This part closes the back of a robot joint's motor and carries what lies behind it. Make 4,500 a year.

Datum: the rear face of the motor sleeve, 83 mm bore, with M4 threads at radius 48, at 30, 120, 210 and 300°. The shell round it is 111 mm inside.

Ahead of the datum:
- Bearing 25 x 37 x 7, front face at 3.5 mm, with 1.8 mm of spring and shims behind it (60 N).
- A brake star, radius 34, spins at 10.7 to 12.2 mm. The motor's 2 mm leads pass outside it at 180° and must never touch it.

Behind:
- Solenoid, M12 x 1 nose 10.5 mm long, radius 31.5, at 90°; 59 N sideways.
- Radius 33.5: M3 at 42, 136, 224 and 305°; 3 mm dowels at 122 and 288°. Transistor heat arrives between 136 and 224°.
- Radius 48: M4 posts at 45, 135, 225 and 315°.
- Four wires at 0°, radius 50, across 20 mm.

Wires and leads have plugs fitted.

Everything here refers to the bearing's axis, and heat has to spread, so I turn it from 6061-T6 and then drill and mill it.

A disc of 106 mm, 7 mm thick, lies on the sleeve. An 82.98 mm pilot, 3.5 mm high, centres it. Together they give 10.5 mm of metal, so the solenoid's nose is threaded over its full length and the pin's side load is backed right to the front.

The bearing seat is 37.02 mm and 8.8 mm deep, which holds bearing, spring and shims.

A thin shroud, 1.2 mm thick, rises to 13.5 mm, past the star. It clears the star by 3.6 mm and leaves 2.7 mm to the sleeve for the 2 mm leads.

Two notches open to the rim, 22 mm wide at 0° and 11 mm at 180°, so that wires are laid in with their plugs on. The dowel holes are reamed to 2.98 mm, since aluminium grows more than steel and must still grip when warm.

CAD program (CadQuery, mm):

```python
"""Large rear carrier.

The datum, the motor sleeve's rear face, lies at Z = -26.5. Ahead is +Z; angles run from X toward Y, anticlockwise as seen from ahead.
"""

import math
import cadquery as cq

SEAT = 0.01  # play on the radius of the pilot and of the bearing's seat; the bearing isn't bonded here, it slides on its spring
LEAD_IN = 0.4
DOWEL_SEAT = 2.98  # in the rear carrier, reamed under size so that the warm aluminium still grips the dowels
LEAD_NOTCH = 11
CLEARANCE = {2.5: 2.9, 3: 3.4, 4: 4.5}

screw = 4
# skin
post_r, post_angles = 48, (45, 135, 225, 315)
# motor, shaft and carriers
sleeve_bore_r, sleeve_end = 41.5, -26.5
bearing, bearing_front = (25, 37, 7), -23
wave, shim = 0.7, (26, 37, 1.1)
carrier_r, carrier_back = 53, -33.5
carrier_bolt_r, carrier_angles = 48, (30, 120, 210, 300)
# brake and its clutch
collar_face = -13.5
pin_at, solenoid_thread, shroud = (31.5, 90), 12, (37.6, 38.8)
# board with its power stage and heat bridge
board_screw, mount_r = 3, 33.5
standoff_angles, dowel_angles = (42, 305), (122, 288)
stage, bridge_span = 180, 44
# wires, terminals and sockets
way = (45.5, 22)

shroud_front = collar_face + 0.5
rear_bearing = bearing_front - bearing[2]
seat_floor = rear_bearing - wave - shim[2]
bridge_angles = (stage - bridge_span, stage + bridge_span)


def spot(radius, angle):
    """A place round the axis."""
    return radius * math.cos(math.radians(angle)), radius * math.sin(math.radians(angle))


def circle_of(radius, angles):
    return [spot(radius, angle) for angle in angles]


def rear_carrier_section():
    """Its shroud stands between the brake star and the motor's leads."""
    bore_r, seat_r, floor = bearing[0] / 2 + 1, bearing[1] / 2 + SEAT, seat_floor
    pilot_r, (inner, outer) = sleeve_bore_r - SEAT, shroud
    edge = 0.3
    return cq.Workplane("XZ").polyline([
        (seat_r, bearing_front - LEAD_IN), (seat_r + LEAD_IN, bearing_front),
        (inner, bearing_front), (inner, shroud_front),
        (outer - edge, shroud_front), (outer, shroud_front - edge),
        (outer, bearing_front),
        (pilot_r - LEAD_IN, bearing_front), (pilot_r, bearing_front - LEAD_IN),
        (pilot_r, sleeve_end),
        (carrier_r - edge, sleeve_end), (carrier_r, sleeve_end - edge),
        (carrier_r, carrier_back + edge), (carrier_r - edge, carrier_back),
        (bore_r, carrier_back), (bore_r, floor), (seat_r, floor),
    ]).close()


def notch(start, width, angle=0, corner=3.5):
    """Open to the rim, so that wires are laid in with their plugs on."""
    return (
        cq.Workplane("XY", origin=(start + 10, 0, 0))
        .rect(20, width)
        .extrude(carrier_back)
        .edges("|Z").fillet(corner)
        .rotate((0, 0, 0), (0, 0, 1), angle)
    )


carrier = (
    rear_carrier_section()
    .revolve(360, (0, 0, 0), (0, 1, 0))
    .cut(notch(*way))
    .cut(notch(shroud[1] + 0.1, LEAD_NOTCH, stage))
)

result = (
    carrier
    .copyWorkplane(cq.Workplane("XY", origin=(0, 0, bearing_front)))
    .pushPoints(circle_of(carrier_bolt_r, carrier_angles)).hole(CLEARANCE[screw])
    .pushPoints(circle_of(post_r, post_angles)).hole(screw)
    .pushPoints(circle_of(mount_r, standoff_angles + bridge_angles)).hole(board_screw)
    .pushPoints(circle_of(mount_r, dowel_angles)).hole(DOWEL_SEAT)
    .pushPoints([spot(*pin_at)]).hole(solenoid_thread)
)
```
